A brush arm on a pool robot swings through 18 degrees on a fixed aluminium journal and needs a plain bearing that runs in chlorinated water without grease. The journal is 51.6 mm in diameter and starts at a flat shoulder; measured from that shoulder, the arm, 10 mm thick with a 58 mm hole, must stand from 2 to 12 mm, and a circlip follows at 12.3. If a corner of the machine rests on its brush, the pivot takes about 230 N; 300 pieces are needed a year.

Slow swinging, light load and no grease call for a plastic bush. I choose acetal, which swells little in water and machines cleanly. Its weak spot is chlorine, which slowly attacks the surface. The press fit squeezes the bush rather than stretching it, so I expect chalking and wear before cracks; it counts as a wearing part, to be looked at once a year and changed when the bore turns chalky. At 300 a year it is turned from tube and parted off.

The body is 58.1 mm, so it presses into the arm with 0.1 mm of interference. The bore is 52 mm, 0.4 over the journal. Some of that goes when the bush closes in under the press fit, and a little more as it takes up water, and the arm must still fall by its own weight.

A collar, 64 mm across and 2 mm thick, sets the arm off the shoulder and serves as its thrust face. With the full 12 mm of length, 230 N gives 230/(51.6 × 12) = 0.4 MPa, far below what acetal bears. The circlip leaves 0.3 mm of end play.

CAD program (OpenSCAD, mm):

```openscad
// Rear bush.

$fn = 192;

ARM_JOURNAL = 52;
ARM_THICK = 10;
BUSH_FLANGE = 2;
REAR_BUSH_D = 58;

module bush(bore, d, collar) {
    edge = 0.3;
    lead_in = 0.5;
    r_bore = bore / 2;
    r_body = (d + 0.1) / 2;
    r_collar = collar / 2;
    top = BUSH_FLANGE + ARM_THICK;

    rotate_extrude()
        polygon([
            [r_bore, edge],
            [r_bore + edge, 0],
            [r_collar - edge, 0],
            [r_collar, edge],
            [r_collar, BUSH_FLANGE],
            [r_body, BUSH_FLANGE],
            [r_body, top - lead_in],
            [r_body - lead_in, top],
            [r_bore + edge, top],
            [r_bore, top - edge]
        ]);
}

bush(ARM_JOURNAL, REAR_BUSH_D, REAR_BUSH_D + 6);
```
